An epoxy push rod works the moving contact of a 24 kV switch, and needs a metal end that screws into the contact's stem. Taking the end's shoulder as datum: a 3 mm washer, 29 mm across, and a 19 mm copper block lie on it, and the stem's M12 thread begins 22.5 mm above it and is 24 mm deep. The resin starts 2 mm below the shoulder and is 40 mm across; earthed metal lies in it from 97 mm below. The joint is tightened through the resin with 40 N m, then pushes with 2,440 N and is jerked back at each opening, 10,000 times. 1,500 pieces a year.

Torque and pull must pass from resin to steel, at full voltage and without sharp edges.

The stud is turned from C45 and zinc plated. Its M12 end stands 43 mm out, so about 20 mm of thread engages the stem. Tightening gives some 17 kN, or 200 MPa in the thread, which suits C45. The shoulder is 28 mm across to back the washer.

The root reaches 44 mm below the shoulder and leaves 6 mm of resin around it. A groove 22 mm across locks it against being pulled out. The 40 N m needs only about 0.9 MPa of shear over the root's surface, which is knurled for it.

All corners in the resin are rounded, and the end has a 7 mm radius, because the field concentrates there. From that end to earthed metal 53 mm of epoxy remain.

The part in CadQuery (millimetres):

```python
"""Rod stud. Its shoulder, which bears on the washer under the copper block, lies at z = 0; the root, drawn without its knurl, is cast in."""

import cadquery as cq

STEM_D = 28
STUD_ROOT = 44
STUD_OUT = 43

stud = (
    cq.Workplane("XZ")
    .polyline([(0, STUD_OUT), (5, STUD_OUT), (6, STUD_OUT - 1), (6, 0), (STEM_D / 2, 0), (STEM_D / 2, -17), (11, -20), (11, -26),
               (STEM_D / 2, -29), (STEM_D / 2, -STUD_ROOT), (0, -STUD_ROOT)])
    .close()
    .revolve(360, (0, 0, 0), (0, 1, 0))
)
stud = stud.edges("%CIRCLE").edges(cq.selectors.BoxSelector((-1, -1, -30), (1, 1, -16))).fillet(2)
stud = stud.faces("<Z").edges("%CIRCLE").fillet(7)

result = stud
```
